Infrared distance sensors look out through slots all round a robot's skirt, to find obstacles and stairs. This part closes a slot and holds its sensor at the right angle.

- Slot: 18 x 34 mm, corners R3, in a 3 mm wall that leans inward by 13 degrees; centre 319 mm above the floor. Slots are cut up to 9 degrees off square to the wall, sideways, which also tilts them by up to 2 degrees on it. The wall is flat or gently curved, except at the back corners, where four of the slots lie and its outer radius is 110 mm.
- Fitted and bonded from inside; flush or just under the outer face.
- Sensor: 8 x 22 x 7.2 mm, on a board 13 x 22 x 1.6 mm behind it, bonded in from the back.
- Beam: 22 degrees under level, unobstructed.
- The sensor must be hidden from view, and disinfectant kept out.
- 28 to a robot, 2,800 a year.

2,800 a year pays for a mould, and moulding lets window, flange and sensor seat be one piece. The material is polycarbonate, dark to the eye but open to infrared.

The front plug is 16.6 x 33 mm. That leaves 0.7 mm on each side of the slot, where the skewed cut shifts its edge by 3 x tan 9° = 0.5 mm. The slot's tilt would take another 14 x tan 2° = 0.5 mm at the corners, so the window is bonded in line with its slot, not level. A flange of 23 x 39 mm gives a bonding land inside the wall and keeps the plug, 2.8 mm high, just under the surface. At the back corners the flat flange bridges the curve: that leaves 11.5² / (2 x 107) = 0.6 mm for the adhesive to fill, and the plug lies 0.8 mm under. The window itself is 1.5 mm thick.

Behind it a cup runs back 17 mm. The wall tips the beam up by 13 degrees, so the seat must turn it down by 13 + 22 = 35. Two sloping ledges do that, each catching about 1 mm of the board's edge and leaving about 11 mm between them for the sensor. The upper end of the cup is cut open.

Drafts of at least 0.5 degrees let it leave a straight-pull mould; the flange's edge, 1.5 mm high at the parting line, needs none. The ledges' upper ends lean 1.2 degrees the right way: 0.4 mm lower where they meet the window, they would undercut the core by 0.1 mm. Two ribs locate the board sideways, with 13.05 mm between them at its front face. They taper by 0.5 degrees, because straight ones would drag on the core along the 7 mm that stands free. A lower pair would touch nothing, and drag along 19.8 mm.

The model, in FreeCAD:

```python
"""Skirt window. The origin lies in the middle of the slot, on the wall's outer face; y runs up the wall and z outward. Two ledges tip the ranger's board down, so that its beam meets the floor 0.8 m out."""

import math
import FreeCAD as App
import Part
from FreeCAD import Vector

WALL = 3
SKIRT_LEAN = 13
SLOT_W = 18
SLOT_H = 34
WINDOW = (16.6, 33, 2.8)  # what shows of a sensor's window in its slot
SKIRT_DIP = 22
X = Vector(1, 0, 0)
Z = Vector(0, 0, 1)


def tan(degrees):
    return math.tan(math.radians(degrees))


def oblong(w, h, r=0, at=(0, 0, 0)):
    x, y, z = at
    a, b = w / 2 - r, h / 2 - r
    corners = [Vector(x + a, y + b, z), Vector(x - a, y + b, z), Vector(x - a, y - b, z), Vector(x + a, y - b, z)]
    if not r:
        return Part.makePolygon(corners + corners[:1])
    arcs = [Part.makeCircle(r, c, Z, 90 * i, 90 * (i + 1)) for i, c in enumerate(corners)]
    edges = []
    for i, arc in enumerate(arcs):
        following = arcs[(i + 1) % 4]
        start = arc.valueAt(arc.LastParameter)
        end = following.valueAt(following.FirstParameter)
        edges += [arc, Part.makeLine(start, end)]
    return Part.Wire(edges)


def slab(w, d, z0, z1, r=0):
    return Part.Face(oblong(w, d, r, (0, 0, z0))).extrude(Z * (z1 - z0))


def tapered(w, h, r, at, length, taper):
    """An oblong drawn out along z, which narrows by taper degrees on every side."""
    inset = abs(length) * tan(taper)
    end = oblong(w - 2 * inset, h - 2 * inset, r - inset if r else 0, (at[0], at[1], at[2] + length))
    return Part.makeLoft([oblong(w, h, r, at), end], True, True)


RANGER, FAR_RANGER, CARRIER = (13, 29.5, 13.5), (8, 22, 7.2), (13, 22, 1.6)  # Sharp GP2D12 without its ears, which sizes the pocket but isn't fitted here; the Sharp GP2Y0A60 that is, and the board that it stands on
POCKET_FLOOR, RIB_D, RIB_DRAFT, LEDGE_W, SKIRT_CUP = 1.7, 1, 0.5, 1.2, 17  # of the windows' cups
SKIRT_SEAT = App.Placement(Vector(0, 3.5, -8.2), App.Rotation(X, SKIRT_LEAN + SKIRT_DIP))


def ranger_pocket(width, depth):
    return tapered(width, RANGER[1] + 0.2, 1.2, (0, 0, -POCKET_FLOOR), POCKET_FLOOR - WALL - 1.5 - depth, -0.75)


def window_cup(depth):
    """An infrared-passing cup that fills a slot; a bead of silicone keeps the ranger's board in."""
    window = tapered(*WINDOW, (0, 0, -WALL), WALL - 0.2, 2)
    flange = slab(SLOT_W + 5, SLOT_H + 5, -WALL - 1.5, -WALL, r=4)
    cup = tapered(*WINDOW, (0, 0, -WALL - 1.5), -depth, 1.5)
    return window.fuse(flange).fuse(cup).removeSplitter().cut(ranger_pocket(RANGER[0] + 0.2, depth))


back, top = -WALL - 1.5 - SKIRT_CUP, RANGER[1] / 2 - 3
low = SKIRT_SEAT.multVec(Vector(0, -CARRIER[1] / 2 - 0.1, -FAR_RANGER[2]))
ledge = [(low.y, low.z), (top, low.z + (top - low.y) * tan(SKIRT_LEAN + SKIRT_DIP)), (top + 0.2, -POCKET_FLOOR), (low.y - 2.5, -POCKET_FLOOR), (low.y - 1.5, back), (low.y - 0.1, back)]
board = low.z + (RANGER[1] / 4 - low.y) * tan(SKIRT_LEAN + SKIRT_DIP)  # the height at which the board's front face passes the ribs; they measure RIB_D there

p = window_cup(SKIRT_CUP)
for side in (-1, 1):  # two ribs locate the board, and thin toward the back for draft
    p = p.fuse(Part.makeCone(
        RIB_D / 2 - (board - back) * tan(RIB_DRAFT),
        RIB_D / 2 - (board + POCKET_FLOOR) * tan(RIB_DRAFT),
        -POCKET_FLOOR - back,
        Vector(side * (CARRIER[0] + 0.05 + RIB_D) / 2, RANGER[1] / 4, back),
    ))
half = RANGER[0] / 2 + 0.5
profile = Part.makePolygon([Vector(-half, y, z) for y, z in ledge + ledge[:1]])
p = p.fuse(Part.Face(profile).extrude(X * (2 * half))).removeSplitter()
p = p.cut(tapered(RANGER[0] + 6, 6, 0, (0, RANGER[1] / 2, -WALL - 1.5), -SKIRT_CUP - 2, -1.5))
p = p.cut(ranger_pocket(RANGER[0] - 2 * LEDGE_W, SKIRT_CUP))

result = p.removeSplitter()
Part.show(result)
```
